Close a small gearbox from above. Datum: the drive shaft's axis and the split plane, which holds the motor's axis.

- Lower half, outside: x ±14.8, y -44.8 to 14.8, round-ended; motor bay to x = 44.4, y -42.8 to -19.2. Screw bosses 5.5 across at (-20, -6), (20, -6), (-14, -45), (30, -48), for 2.6 tapping screws.
- Motor, at y = -31: x 17.6 to 42.6, 20 wide, 15 over horizontal flats; nose 6.15, rear boss 10. Terminals rise to 11.5 at x = 40.6, with a capacitor beside them. Stalled, it sheds up to 2.6 W.
- Gear pins: 2 across, at y = -16 and -31, up to 7.4; hubs end at 5.0.
- Crown gear at y = -31: top at 4.7, tooth force at x = 10, tending to tip it.
- Shaft bush: 4.4 across, seated at 3.1, key 1.4 wide toward +x.
- A button's flange lands on your rear edge at height 9.2, 50 N.

200,000 a year.

The cover locates the gear pins, the shaft bush and the motor from above, so it is one ABS moulding with all seats formed by the same core. Splitting at the motor's axis makes the nose and boss seats half-round, and no slide is needed.

Walls and roof are 1.6. The roof's underside is at 7.6, 0.1 above the motor's flat, which stops the motor turning; its top is at 9.2, where the button lands.

From the roof hang two bosses with 2.05 holes for the gear pins, ending 0.15 above the hubs, and a boss with a 4.6 bore and a keyway for the shaft bush. A pad 2.4 across stands over the crown gear's teeth at x = 10, 0.2 clear, and keeps it from tipping.

One window, 12 × 10, lets terminals and capacitor through. Another, 6 × 10, lets heat out. Both lie over the motor, and a bulkhead keeps the gears closed off from them.

Flat ears reach the four screws. Collars 1.2 deep slip over the lower bosses and line up the halves.

The part in CadQuery (millimetres):

```python
"""Gearbox cover. Its z counts from the floor that the product stands on, so the brief's split plane is at z = 43.8 (MOTOR_Z)."""

import cadquery as cq
from math import atan2, degrees, hypot, radians, tan

WALL = 1.6
RIB = 1.2
DRAFT = 0.6
LEAD_IN = 0.3
PLAY = 0.2
SNUG = 0.05
CLEAR_D = 2.9
BOSS_D = 5.5
COLLAR_D = 8.4
COLLAR_H = 1.2
PEG_D = 2.4
SHAFT_D = 2
SHAFT_BUSH_D = 4.6
FLANGE_T = 1
KEY_W = 1.6
KEY_H = 2.2
MOTOR_PINION, CROWN_TEETH = (10, 0.5, 0.3), 40
CROWN_PINION, MIDDLE_WHEEL = (10, 0.6, 0.35), (40, 0.6, -0.35)
MIDDLE_PINION, SHAFT_WHEEL = (10, 0.8, 0.35), (30, 0.8, -0.35)
CROWN_DISC = 1.4
MIDDLE_Y = -(MIDDLE_PINION[0] + SHAFT_WHEEL[0]) * SHAFT_WHEEL[1] / 2
CROWN_Y = MIDDLE_Y - (CROWN_PINION[0] + MIDDLE_WHEEL[0]) * MIDDLE_WHEEL[1] / 2
HUB_TOP = 48.8
SHAFT_HUB_TOP = 45.7
MOTOR_D = 20
MOTOR_H = 15
MOTOR_L = 25
NOSE_D = 6.15
TAIL_BOSS_D = 10
MOTOR_X = 17.6
MOTOR_Z = 43.8
MOTOR_TAB_X = 23
SHAFT_BUSH_Z = SHAFT_HUB_TOP + PLAY + FLANGE_T
CASE_ROOF = MOTOR_Z + MOTOR_H / 2 + 0.1
CASE_TOP, CASE_R, CASE_FRONT = CASE_ROOF + WALL, 13.2, CROWN_Y - 12.2
CASE_SCREWS = [(-20, -6), (20, -6), (-14, CROWN_Y - 14), (30, CROWN_Y - 17)]
VENT_W, VENT_L = 6, 10


def post(d, start, end, draft=DRAFT):
    """A round post or hole, d across at height start, that grows by its draft toward end (or shrinks, if that is negative)."""
    if not draft:
        return cq.Workplane("XY", origin=(0, 0, start)).circle(d / 2).extrude(end - start)
    height = abs(end - start)
    way = 1 if end > start else -1
    end_radius = d / 2 + height * tan(radians(draft))
    cone = cq.Solid.makeCone(d / 2, end_radius, height, cq.Vector(0, 0, start), cq.Vector(0, 0, way))
    return cq.Workplane(obj=cone)


def block(width, length, radius, start, end, draft=DRAFT):
    """A block with rounded corners, width by length at height start, that narrows by its draft toward the top."""
    outline = cq.Sketch().rect(width, length).vertices().fillet(radius)
    return cq.Workplane("XY", origin=(0, 0, start)).placeSketch(outline).extrude(end - start, taper=draft)


def bore(d, mouth, end):
    """A hole with a lead-in at its mouth."""
    way = 1 if end > mouth else -1
    lead_in = post(d + 2 * LEAD_IN, mouth, mouth + way * (LEAD_IN + 0.1), -45)
    return post(d, mouth, end, 0).union(lead_in)


def collar(face, way):
    """A collar on a screwed face, which points up (1) or down (-1) and takes the end of a boss."""
    return post(COLLAR_D, face, face + way * COLLAR_H, 0).cut(bore(BOSS_D + PLAY, face + way * COLLAR_H, face))


def half_seat(d, start, end, y, z):
    """A round seat along x."""
    return cq.Workplane("YZ", origin=(start, y, z)).circle(d / 2).extrude(end - start)


def crown_back(pinion):
    """From the pinion's axis to the roots of the crown's teeth."""
    teeth, module, shift = pinion
    return module * (teeth / 2 + shift + 1.25)


MOTOR_END = MOTOR_X + MOTOR_L


def case_outside(start, end):
    gears = block(2 * (CASE_R + WALL), CASE_R - CASE_FRONT + 2 * WALL, CASE_R + WALL - 0.8, start, end)
    motor = block(MOTOR_END + PLAY + WALL, MOTOR_D + 2 * (PLAY + WALL), 2, start, end)
    return gears.translate((0, (CASE_FRONT + CASE_R) / 2, 0)).union(
        motor.translate(((MOTOR_END + PLAY + WALL) / 2, CROWN_Y, 0))
    )


def case_inside(end):
    """Gear chamber, pinion bay and motor bay, from the motor's axis to a roof."""
    bulkhead = MOTOR_X - PLAY - WALL
    gears = block(2 * CASE_R, CASE_R - CASE_FRONT, CASE_R - 0.8, MOTOR_Z, end)
    pinion = block(bulkhead, MOTOR_D + 2 * PLAY, 0.5, MOTOR_Z, end)
    motor = block(MOTOR_L + 2 * PLAY, MOTOR_D + 2 * PLAY, 0.4, MOTOR_Z, end)
    return (
        gears.translate((0, (CASE_FRONT + CASE_R) / 2, 0))
        .union(pinion.translate((bulkhead / 2, CROWN_Y, 0)))
        .union(motor.translate((MOTOR_X + MOTOR_L / 2, CROWN_Y, 0)))
    )


def ear(x, y, start, end, d=COLLAR_D):
    """A flat ear that runs from a screw in to the gearbox's wall."""
    root = (0, max(y, CROWN_Y)) if x < MOTOR_X + 5 else (x, CROWN_Y)
    dx, dy = root[0] - x, root[1] - y
    return (
        cq.Workplane("XY", origin=(x + dx / 2, y + dy / 2, start))
        .slot2D(hypot(dx, dy) + d, d, degrees(atan2(dy, dx)))
        .extrude(end - start)
    )


cover = case_outside(MOTOR_Z, CASE_TOP)
for x, y in CASE_SCREWS:
    cover = cover.union(ear(x, y, MOTOR_Z, MOTOR_Z + WALL))
cover = (
    cover.cut(case_inside(CASE_ROOF))
    .cut(half_seat(NOSE_D + SNUG, MOTOR_X - 3, MOTOR_X + 1, CROWN_Y, MOTOR_Z))
    .cut(half_seat(TAIL_BOSS_D + SNUG, MOTOR_END - 1, MOTOR_END + 3, CROWN_Y, MOTOR_Z))
)

for x, y in CASE_SCREWS:
    cover = cover.cut(post(CLEAR_D, MOTOR_Z, MOTOR_Z + WALL, 0).translate((x, y, 0)))
    # the boss's end bears on the ear, inside the collar
    cover = cover.union(collar(MOTOR_Z, -1).translate((x, y, 0)))

key = (
    cq.Workplane("XY", origin=(SHAFT_BUSH_D / 2 + 0.5, 0, SHAFT_BUSH_Z))
    .rect(2.6, KEY_W)
    .extrude(KEY_H)
)
cover = (
    cover.union(post(SHAFT_BUSH_D + 2 * RIB, SHAFT_BUSH_Z, CASE_ROOF))
    .cut(bore(SHAFT_BUSH_D, SHAFT_BUSH_Z, CASE_ROOF))
    .cut(key)
)

peg = post(PEG_D, MOTOR_Z + crown_back(MOTOR_PINION) + CROWN_DISC + PLAY, CASE_ROOF)
cover = cover.union(peg.translate((CROWN_TEETH * MOTOR_PINION[1] / 2, CROWN_Y, 0)))  # keeps the crown from tilting out of mesh

for y in (MIDDLE_Y, CROWN_Y):
    cover = cover.union(post(BOSS_D - 0.5, HUB_TOP + 0.15, CASE_ROOF).translate((0, y, 0)))
    cover = cover.cut(bore(SHAFT_D + SNUG, HUB_TOP + 0.15, CASE_ROOF).translate((0, y, 0)))

window = block(12, 10, 1.5, CASE_ROOF, CASE_TOP, 0)  # window for the motor's tabs and capacitor
vent = block(VENT_W, VENT_L, 1.5, CASE_ROOF, CASE_TOP, 0)  # lets the motor's heat out
cover = cover.cut(window.translate((MOTOR_X + MOTOR_TAB_X - 4.3, CROWN_Y, 0))).cut(
    vent.translate((MOTOR_X + 1.5 + VENT_W / 2, CROWN_Y, 0))
)

result = cover
```
